On a toy car this piece joins an upright face plate to the front of the chassis, 50,000 times a year. From the chassis's front end and top surface, the chassis is 15 mm wide with 2.2 mm holes on its centreline 7.5 and 17.5 mm back, and the 2 mm face plate stands with its back in line with the front end, with holes 6 and 12.5 mm up; 2 mm tapping screws come through both and reach 4 mm beyond them. From 12.5 mm back, a bearing block lies flat against each side of the chassis and stands 3 mm above its top. Children will pick the car up by its face, which hangs 1.2 N about 70 mm behind it.

Two faces at a right angle, each with two screws, make an L. It is 14.6 mm wide, with a 21 mm foot and a 26 mm upright. The chassis's full 15 mm would be too wide by a little: the foot's last 8.5 mm lie between the bearing blocks, which are also 15 mm apart, and a bracket moulded 0.1 mm over size or screwed on slightly to one side would hold a block off the chassis. The 14.6 mm leave 0.2 mm on each side.

The screws want 4 mm of plastic, but the bending doesn't. Lifting by the face gives 1.2 x 70 = 84 N mm. On the 2.5 mm upright, less a screw hole, that is about 84 / 14 = 6 MPa, little for ABS. So the plate stays at 2.5 mm, and only a 4.2 mm wide rib in the inner corner is 4.2 mm thick, where the screws bite. A full-width 4.2 mm plate would use more plastic and cool more slowly.

The pilot holes narrow to 1.5 mm. A slide in the mould forms the back of the upright and its two holes.

The model, in build123d:

```python
"""Neck bracket."""

import math
from build123d import *

GRIP = 4.2  # plastic round a tapping screw's thread: two diameters and a little
PILOT_END = 1.5
DRAFT = 1
SLOPE = math.tan(math.radians(DRAFT))
PIN_SLOPE = 0.6 * SLOPE  # of core pins and tall uprights
CHASSIS_W = 15
NECK_W = CHASSIS_W - 0.4  # the foot clears the bearing blocks on the chassis's sides
NECK_FOOT, NECK_H, NECK_T, NECK_FOOT_HOLES = 21, 26, 2.5, (7.5, 17.5)
NECK_RIB_W = 4.2  # an inner rib takes the screws
FACE_Z = 12.5
FACE_PITCH = 6.5
NECK_HOLES = (FACE_Z - FACE_PITCH, FACE_Z)
UP = (Align.CENTER, Align.CENTER, Align.MIN)


def slab(x, y, root, tip, corner=0, mode=Mode.ADD):
    """A drafted block or pocket over the spans x and y at height root, narrowing toward tip."""
    with BuildSketch(Plane.XY.offset(root)) as outline:
        with Locations((sum(x) / 2, sum(y) / 2)):
            Rectangle(abs(x[1] - x[0]), abs(y[1] - y[0]))
        if corner:
            fillet(outline.vertices(), corner)
    face = outline.sketch.face()
    extrude(face if tip > root else -face, abs(tip - root), taper=DRAFT, mode=mode)


def cored(d, places, root, tip, axis=(0, 0, 1)):
    """Holes that tapered pins leave from root to tip along axis, d across at the tip."""
    k, depth = axis.index(1), abs(tip - root)
    with Locations(*[Plane((*p[:k], root, *p[k:]), z_dir=Vector(axis) * (tip - root)).location for p in places]):
        Cone(d / 2 + PIN_SLOPE * depth, d / 2, depth, align=UP, mode=Mode.SUBTRACT)


def span(size, middle=0):
    return middle - size / 2, middle + size / 2


def angle_body(width, foot, height, thick):
    """The upright's back lies on x = 0, the foot runs toward +x on z = 0."""
    with BuildPart() as body:
        with BuildSketch(Plane.XZ) as section:
            Polygon((0, 0), (foot, 0), (foot - SLOPE * thick, thick), (thick, thick), (thick - PIN_SLOPE * (height - thick), height), (0, height), align=None)
            fillet(section.vertices().sort_by_distance((thick, thick))[0], 0.8)
        extrude(amount=width, both=True)
        slab((-foot, foot), span(width), 0, height, 1.5, Mode.INTERSECT)
    return body.part


with BuildPart() as bracket:
    add(angle_body(NECK_W, NECK_FOOT, NECK_H, NECK_T))
    add(angle_body(NECK_RIB_W, NECK_FOOT - 0.6, NECK_HOLES[-1] + 3, GRIP))
    cored(PILOT_END, [(x, 0) for x in NECK_FOOT_HOLES], GRIP, 0)
    cored(PILOT_END, [(0, z) for z in NECK_HOLES], 0, GRIP, (1, 0, 0))

result = bracket.part
```
